Inside a sheet steel control cabinet, a door of about 11 kg swings on two hidden pivots, one 660 mm above the other. Each pivot is an upright 8 mm shoulder screw with an M6 thread 11 mm long below its shoulder, and its axis lies 20.1 mm behind the inner face of the cabinet's side wall. The part asked for holds that screw from below and carries a 2 mm washer, 16 mm across, on which the door's arm turns. The door's middle hangs about 320 mm from the axis, so each pivot takes about 52 N sideways, and one may have to take the full 108 N of weight. Yearly need: 400.

The screw needs a thread at a fixed distance from a wall, so the lug is a small flat plate standing out from the sheet, welded along its straight edge. It is laser cut from 9.53 mm S235, tapped in a jig, and coated after welding to the cabinet.

The screw's 11 mm passes right through. Shoulder screws are undercut for some 2.6 mm below the shoulder, which leaves nearly 7 mm of engaged thread. The plate is 30 mm wide, for a long weld on thin sheet, and 29 mm deep. That places the hole 20.1 mm from the wall and leaves 8.9 mm beyond its centre, enough to carry the 16 mm washer whole. Full weight at that distance is only 108 × 0.020 = 2.2 N m at the weld. The free corners have a 6 mm radius.

The part in build123d (millimetres):

```python
"""Door lug. The pivot's axis is the z axis; the side wall's inner face lies at y = 20.1, and the washer lies on the top, at z = 9.53."""

from types import SimpleNamespace as Sizes
from build123d import *

SHEET = 1.9
DOOR = Sizes(x0=-790, x1=-228, z0=228, z1=1117, corner=241, gap=2, lock_x=-737, lock_z=(808, 316), swing=98,
             spacer=4.76, frame=6.35, land=10, rim=14, seal=(4, 8, 6.5), stiffener=(18, 36, 9.53), tongue=(60, 30, 4), ramp=(2, 11),
             pivot=40, hinge_z=(340, 1000), arm=(59, 18, 9.53), lug=(30, 29, 9.53), washer=2, earth_z=860)
LOCK_DEPTH = SHEET + DOOR.spacer + DOOR.frame  # from the door's face to the back of its frame
PIVOT_DEPTH = LOCK_DEPTH + DOOR.arm[1] / 2

length, width, thick = DOOR.lug
with BuildPart() as lug:
    with BuildSketch() as plan:
        with Locations((0, PIVOT_DEPTH - SHEET)):
            Rectangle(length, width, align=(Align.CENTER, Align.MAX))
        fillet(plan.vertices().group_by(Axis.Y)[0], 6)
        Circle(3, mode=Mode.SUBTRACT)  # M6
    extrude(amount=thick)

result = lug.part
```
